- Inside an air filter regulator this part spins the incoming air to throw out water, guides the valve plug and carries the filter element.
- Depths are from the lower face of the body's boss, 24 mm in diameter.
- Boss: M20 × 1, 7 mm deep, with a 21.6 × 1.3 mm counterbore for a 20 × 1 O-ring.
- Plug: 10.9 mm skirt with an 8.5 × 1.5 O-ring in an 8.7 mm groove. Its end moves between 6.0 and 8.5 mm. Its head, 14 mm in diameter, comes down inside the M20 thread to 3.0 mm above the boss's face. Its return spring, 6.6 mm outside, seats at 9.1 mm.
- Element: 25 mm outside, 18 mm bore, top at 5.1 mm, sealed by an 18 × 2 O-ring squeezed to 1.6 mm.
- An M4 screw from below clamps a cap against this part at 23.6 mm. It is removed at each element change.
- Bowl bore at the vanes: 33.8 mm.
- Air, 2,000 L/min, comes down outside the boss and returns up through the element's bore to the plug.
- −5 to 60 °C; 100,000 a year.

One acetal moulding does all three jobs, which keeps plug and element on one axis. Acetal also slides well against the plug's seal.

Twelve vanes stand round the rim, sloped about 38 degrees from level. Each spans 5.6 mm, while their pitch is 6.5 mm at the root, so they never overlap and the tool can pull straight. The ring round them is 33.2 mm in diameter; only 0.3 mm is left at the bowl, so most of the air has to take the vanes. That gap is still about 32 mm², against some 124 mm² between the vanes, so up to a fifth of the air can slip past without spin.

The guide is a cup of 11.1 mm bore, opening to 11.2 mm with draft, which squeezes the plug's O-ring by 16 to 18%, with a 2 mm floor under the spring. Four spokes hold it in the flange and reach into the element's bore to centre it. The ring between them passes about 54 mm².

Below the cup a hexagonal post runs down to 23.6 mm. It fits a 10 mm socket spanner for tightening the M20 thread, and has a 5 mm hole for a brass M4 insert, since the screw comes out at every element change.

The model, in CadQuery:

```python
"""Deflector. Swirl vanes, valve guide and a hexagonal post to tighten it by, which takes the screw of the baffle, the cap under the element.

Drawn upright, with z = 0 at the lower face of the body's boss, so depths are negative.
Names that end in _Z are heights from the body's port axis, 18 mm above that face.
"""

import math

import cadquery as cq

GUIDE_THREAD = (20, 1)
SEAT_Z = -9.5
BOSS_R = 12
BOSS_Z = -18
STROKE = 2.5
POPPET_SPARE = 0.6
SEAL_T, SEAL_SET = 1.5, 0.2
POPPET_HEAD_T = 1.7
SKIRT_L = 11.5
CUP_R, FLANGE_T, VANE_R, VANES, SPIGOT_L = 5.55, 3.5, 16.6, 12, 5.8
GATE_FLAT = 0.3  # on the vanes' ring, so that the gate's stub clears the bowl
POST_AF, INSERT = 10, (5, 4, 6)  # for a socket spanner; M4 insert: outside, thread, length
ELEMENT, ELEMENT_GAP = (25, 18, 26.5), 1.6  # outside, bore, length; room for its O-ring
BAFFLE_HUB = 8
POPPET_Z = SEAT_Z + SEAL_SET - SEAL_T
POPPET_L = POPPET_HEAD_T + SKIRT_L
CUP_FLOOR_Z = POPPET_Z - POPPET_L - STROKE - POPPET_SPARE
ELEMENT_Z = BOSS_Z - FLANGE_T - ELEMENT_GAP - ELEMENT[2]
POST_Z = ELEMENT_Z + BAFFLE_HUB

VANE = [(-2.8, -0.5), (-1.1, -0.5), (2.8, -FLANGE_T), (1.1, -FLANGE_T)]

r, bore_r, floor, end = GUIDE_THREAD[0] / 2, 8.3, CUP_FLOOR_Z - BOSS_Z, POST_Z - BOSS_Z

# vanes and the ring round them
vane = cq.Workplane("YZ", origin=(ELEMENT[0] / 2 - 1.2, 0, 0)).polyline(VANE).close().extrude(4.5)
swirl = (
    cq.Workplane("XY", origin=(0, 0, -FLANGE_T))
    .circle(VANE_R)
    .circle(VANE_R - 1.1)
    .extrude(FLANGE_T - 0.5)
)
for i in range(VANES):
    swirl = swirl.union(vane.rotate((0, 0, 0), (0, 0, 1), i * 360 / VANES))
swirl = swirl.cut(
    cq.Workplane("YZ", origin=(VANE_R - GATE_FLAT, 0, 0)).rect(2 * VANE_R, 2 * VANE_R).extrude(1)
)

# flange and spigot
flange = (
    cq.Workplane("XZ")
    .polyline([
        (bore_r + 0.1, SPIGOT_L), (r - 0.5, SPIGOT_L), (r, SPIGOT_L - 0.5), (r, 0), (BOSS_R, 0),
        (ELEMENT[0] / 2, -0.5), (ELEMENT[0] / 2, -FLANGE_T), (bore_r, -FLANGE_T),
    ])
    .close()
    .revolve(360, (0, 0, 0), (0, 1, 0))
)

# valve guide
cup = (
    cq.Workplane("XZ")
    .polyline([
        (0, floor), (CUP_R, floor), (CUP_R + 0.07, -1.5), (CUP_R + 0.45, -0.6),
        (6.95, -0.6), (7, -FLANGE_T), (6.9, floor - 2), (0, floor - 2),
    ])
    .close()
    .revolve(360, (0, 0, 0), (0, 1, 0))
    .edges("<Z")
    .fillet(1)
)

# post, with half a degree of draft inside and out
post_l = floor - 2 - end
draft = post_l * math.tan(math.radians(0.5))
flat_r = POST_AF / 2 - 0.15
corner = 1 / math.cos(math.radians(30))
insert_hole = (
    cq.Workplane("XY", origin=(0, 0, end))
    .circle(INSERT[0] / 2)
    .workplane(offset=post_l)
    .circle(INSERT[0] / 2 - draft)
    .loft(ruled=True)
)
post = (
    cq.Workplane("XY", origin=(0, 0, end))
    .polygon(6, 2 * flat_r * corner)
    .workplane(offset=post_l)
    .polygon(6, 2 * (flat_r + draft) * corner)
    .loft(ruled=True)
    .cut(insert_hole)
)

# spokes, which also centre the element
spokes = (
    cq.Workplane("XY")
    .polarArray(ELEMENT[1] / 2 - 0.1 - 2.5 / 2, 45, 360, 4)
    .rect(2.5, 1.6)
    .extrude(2.9, taper=1)
    .mirror("XY", union=True)
    .translate((0, 0, -FLANGE_T))
)

result = swirl.union(flange).union(cup).union(post).union(spokes)
```
